Steel frames ride on the deck of a lifting vehicle. A 4 mm mat covers the deck's middle, but its corners are rounded off, so a frame's foot near a deck corner would stand on bare painted steel. Each corner needs its own rest.

- Datum: the deck's corner. One edge of the deck runs straight back from it. The other runs inward and forward, reaching 165 mm in and 69 mm forward.
- The mat's rounded edge comes no nearer than 126 mm to the corner.
- The rest must be level with the mat and must not project beyond the deck.
- A foot may press on it with 1.23 kN, a quarter of the payload.
- Oil drips from the frames are likely.
- The deck has two corners of each hand. 800 rests a year in all.

Oil rules out natural rubber, so the pad is NBR, cut from the same 4 mm thickness as the mat and thus level with it.

The outline is a four-sided piece 50 mm deep. One edge follows the deck's side for 50 mm. The next follows the slanted edge, which moves forward 50 × 69/165 = 20.9 mm over the pad's depth. The pad so ends flush with the deck on both outer edges, and its inner corner stays well short of the mat. All corners are rounded to 5 mm, since a sharp rubber corner is the first to peel.

The area is about 3,000 mm², so 1.23 kN presses with 0.4 MPa, which solid sheet rubber bears easily.

Both faces are flat and alike. Turned over, the pad fits a corner of the other hand, so one cutting outline serves all four. It is bonded down, with no screw heads under the load.

The part in FreeCAD (millimetres):

```python
"""Corner pad. Its origin lies 2 mm above the deck's corner, at half the pad's thickness; turned over, it suits the other hand."""

import FreeCAD as App
import Part
from FreeCAD import Vector

WIDTH = 820
SIDE = WIDTH / 2
FACE_Y = 245
EAR_X = 403
BROW_X = 472
MAT_T = 4
CORNER_PAD = 50

lean = CORNER_PAD * (BROW_X - EAR_X) / (SIDE - FACE_Y)
z = -MAT_T / 2
plan = Part.makePolygon([
    Vector(-CORNER_PAD, 0, z),
    Vector(0, 0, z),
    Vector(lean, CORNER_PAD, z),
    Vector(-CORNER_PAD, CORNER_PAD, z),
    Vector(-CORNER_PAD, 0, z),
])
pad = Part.Face(plan).extrude(Vector(0, 0, MAT_T))
pad = pad.makeFillet(5, [e for e in pad.Edges if e.BoundBox.ZLength > MAT_T / 2])

result = pad
Part.show(result)
```
